- Connects a drone's lift-rotor boom to the main tube sleeve inside its wing.
- Datum: the boom's axis. The boom is a carbon tube 20 across with a 1 wall, and runs fore and aft.
- The sleeve, carbon, 14 across, crosses at right angles with its axis 23 above. The wing's upper skin is 36 above the datum.
- A cap closes round the boom from below, with M3 screws 15.5 to each side. The boom must come off for repair and go back at the same angle and place.
- A second support holds the boom 130 further aft. The rotors stand 297 ahead of this part and 391 behind it.
- Worst case: the front rotor alone at its peak of 28 N, which pulls here with 28 x 427 / 130 = 92 N.
- 1,200 a year.

Both tubes must sit square to each other, or the rotors lean. A milled block holds that better than a moulded one, and 1,200 a year is a fair number for milling 6061-T6 bar.

The profile is a foot 38 wide and 7 thick with M3 threads, and a body 22 wide above it. The foot stops 0.3 short of the boom's middle, so the cap can pinch the tube.

The sleeve is glued in a 14.25 bore. The 92 N acts across the sleeve and presses on 14 x 22 = 308 mm², which is only 0.3 MPa. A 2.5 hole in the roof lets glue be injected at the middle of the joint. The bore's 0.25 of play over 22 would let the block tilt 0.65° on the sleeve, so a jig must hold the two square until the glue has set. The top is 31.5 high, with chamfered edges, and stays under the skin.

A blind 3.1 hole in the boom's seat takes a pin that enters the tube and sets its angle and place each time.

The part in build123d (millimetres):

```python
"""Front saddle."""

from build123d import *

MAIN_SPAR = (386, 212, 12)
BOOM_Z = 189
BOOM_D = 20
CLAMP_GAP = 0.3
BOOM_PIN_D, BOOM_PIN, BOOM_PIN_OUT = 3, 6, 2  # in the front saddle: it sets the boom's roll and its place
SADDLE_FOOT = 38
SADDLE_FOOT_T = 7
SADDLE_BODY = 22
SADDLE_WALL = 1.5
CLAMP_SCREW_X = 15.5
SADDLE_CHAMFER, SADDLE_GLUE, SADDLE_FEED_D, CLAMP_FILLET = 3.5, 0.25, 2.5, 3.2  # glue is injected into the bore through a hole in the roof
GLUE = 0.1
SIDES = (1, -1)
CUT = Mode.SUBTRACT


def span_view(x):
    """Sketch plane in (y, z); it extrudes toward +x."""
    return Plane.YZ.offset(x)


def rod(a, b, d):
    way = Vector(b) - Vector(a)
    return Solid.make_cylinder(d / 2, way.length, Plane(a, z_dir=way))


def saddle_sizes(spar):
    """Height of the sleeve over the boom, its bore, the saddle's top and half its thickness."""
    _, z, d = spar
    return z - BOOM_Z, d + 2 + SADDLE_GLUE, z - BOOM_Z + d / 2 + 1 + SADDLE_WALL, d / 2 + 1.5 + SADDLE_WALL


def saddle_profile(top):
    with BuildSketch() as sketch:
        with Locations((0, CLAMP_GAP)):
            Rectangle(SADDLE_FOOT, SADDLE_FOOT_T, align=(Align.CENTER, Align.MIN))
            Rectangle(SADDLE_BODY, top - CLAMP_GAP, align=(Align.CENTER, Align.MIN))
        fillet(sketch.vertices().group_by(Axis.Y)[1].sort_by(Axis.X)[1:3], CLAMP_FILLET)
        Circle(BOOM_D / 2, mode=CUT)
    return sketch.sketch


def saddle(spar):
    """Glued on a spar sleeve; z up from the boom's axis, y along the boom."""
    height, bore, top, half = saddle_sizes(spar)
    with BuildPart() as part:
        with BuildSketch(Plane.XZ):
            add(saddle_profile(top))
        extrude(amount=half, both=True)
        chamfer(part.faces().sort_by(Axis.Z)[-1].edges().filter_by(Axis.X), SADDLE_CHAMFER)
        with Locations(span_view(SADDLE_BODY / 2)), Locations((0, height)):
            Hole(bore / 2)
        with Locations((0, 0, top)):
            Hole(SADDLE_FEED_D / 2, top - height)
        with Locations(*[(side * CLAMP_SCREW_X, 0, top) for side in SIDES]):
            Hole(1.5)  # M3
    return part.part


with BuildPart() as part:
    add(saddle(MAIN_SPAR))
    add(rod((0, 0, 0), (0, 0, BOOM_D / 2 - BOOM_PIN_OUT + BOOM_PIN), BOOM_PIN_D + GLUE), mode=CUT)

result = part.part
```
